At the end of the harvester's forearm a small circular saw cuts bunch stalks. Design the plate that carries its motor.

Datum: x along the forearm's centreline from the elbow, y to the side, z = 0 on the forearm's top face.

- The forearm is 25 mm wide and ends at x = 196, with M4 threads in its top at x = 166 and 182.
- The motor's face is also at z = 0, its spindle at x = 178, y = 34. It has a boss 17.7 mm across and 2 mm high, and M4 threads at x = 160, y = 26 and 42.
- The blade is 85 mm across, its teeth from z = 11.2 up, held between 30 mm flanges.

Stalks come in from the +y side and must reach the flanges. Back the blade's rim beyond the forearm's end, so that fronds cannot come up into it from the motor's side.

The cut pushes with 7.5 N; the motor weighs 0.25 kg. Sap and rain. Ten a year.

Forearm and motor face lie at the same height, so one flat plate can span both. I laser-cut it from 2.5 mm aluminium 5052-H32, which bends without cracking and stands rain.

The load is light. 7.5 N at the blade's rim, 76 mm from the forearm's centreline, makes 0.57 N m. The plate is about 70 mm wide there, so it sees less than 10 MPa.

Its outline follows the cut. Beside the spindle it ends at y = 49, 15 mm out, level with the flanges, so it takes nothing from the 27 mm cutting depth. Past the forearm's end an arm of the plate runs out to y = 77 under the blade's far rim and stands some 7 mm beyond it. The arm's inner edge is at x = 205, which leaves the way in for the stalk open.

An 18 mm hole centres the motor by its boss. At the forearm's end a tab with three holes is bent down.

The model, in CadQuery:

```python
"""Saw plate. On the forearm's top (z = 0). It carries the motor, backs the far rim of the blade, and ends in a pierced tab."""

from math import acos, atan2, cos, hypot, sin
import cadquery as cq

CLEAR = {3: 3.4, 4: 4.5, 5: 5.5, 6: 6.6}  # ISO 273 medium
TUBE = 25
PLUG_L = 36
PLUG_TOP_X = (6, 22)
FORE_X = (-17, 196)
SAW_AT, SAW_PLATE_T, SAW_NOSE, SHIELD_X, TAB_DROP = (178, 34), 2.5, 15, (200, 222), 42
SAW_HEAD_L = 26
SAW_BOSS = 17.7
SAW_SCREWS = ((-18, -8), (-18, 8))


def outline(corners):
    """A wire drawn as a band anticlockwise round circles (x, y, r): r = 0 is a sharp corner, r < 0 a hollow one."""
    runs = []
    for (x0, y0, r0), (x1, y1, r1) in zip(corners, corners[1:] + corners[:1]):
        out = atan2(y1 - y0, x1 - x0) - acos((r0 - r1) / hypot(x1 - x0, y1 - y0))
        runs.append(((x0 + r0 * cos(out), y0 + r0 * sin(out)), (x1 + r1 * cos(out), y1 + r1 * sin(out))))
    band = cq.Workplane("XY").moveTo(*runs[0][0])
    for (_, b), (c, _) in zip(runs, runs[1:] + runs[:1]):
        band = band.lineTo(*b)
        if hypot(c[0] - b[0], c[1] - b[1]) > 1e-6:
            band = band.tangentArcPoint(c, relative=False)
    return band.close()


(sx, sy), (x0, x1), t = SAW_AT, SHIELD_X, SAW_PLATE_T
back, tab, knee = FORE_X[1] - PLUG_L, -TUBE / 2 - 5, -TUBE / 2 + 2

# The folded tab, with a bend of inner radius t
folded = (
    cq.Workplane("YZ", origin=(x0, 0, 0))
    .moveTo(knee, t)
    .lineTo(tab + 1.5 * t, t)
    .tangentArcPoint((tab - t / 2, -t), relative=False)
    .lineTo(tab - t / 2, -TAB_DROP)
    .lineTo(tab + t / 2, -TAB_DROP)
    .lineTo(tab + t / 2, -t)
    .tangentArcPoint((tab + 1.5 * t, 0), relative=False)
    .lineTo(knee, 0)
    .close()
    .extrude(x1 - x0)
)

plate = (
    outline([(back + 3, knee + 3, 3), (x1, knee, 0), (x1 + 2, sy - 25, 6), (x1 - 1, sy + 40, 3), (x0 + 8, sy + 40, 3),
             (x0 - 1, sy + SAW_NOSE + 6, -6), (sx - SAW_HEAD_L + 6, sy + SAW_NOSE - 6, 6), (sx - SAW_HEAD_L + 6, sy - SAW_NOSE, 6)])
    .extrude(t)
    .faces(">Z")
    .workplane(origin=(0, 0, 0))
    .pushPoints([(sx, sy)])
    .hole(SAW_BOSS + 0.3)
    .pushPoints([(sx + x, sy + y) for x, y in SAW_SCREWS] + [(back + x, 0) for x in PLUG_TOP_X])
    .hole(CLEAR[4])
)

result = (
    plate.union(folded)
    .copyWorkplane(cq.Workplane("XZ", origin=((x0 + x1) / 2, tab - t, 0)))
    .pushPoints([(0, -14), (0, -36)])
    .hole(CLEAR[3])
    .pushPoints([(0, -25)])
    .hole(9)
)
```
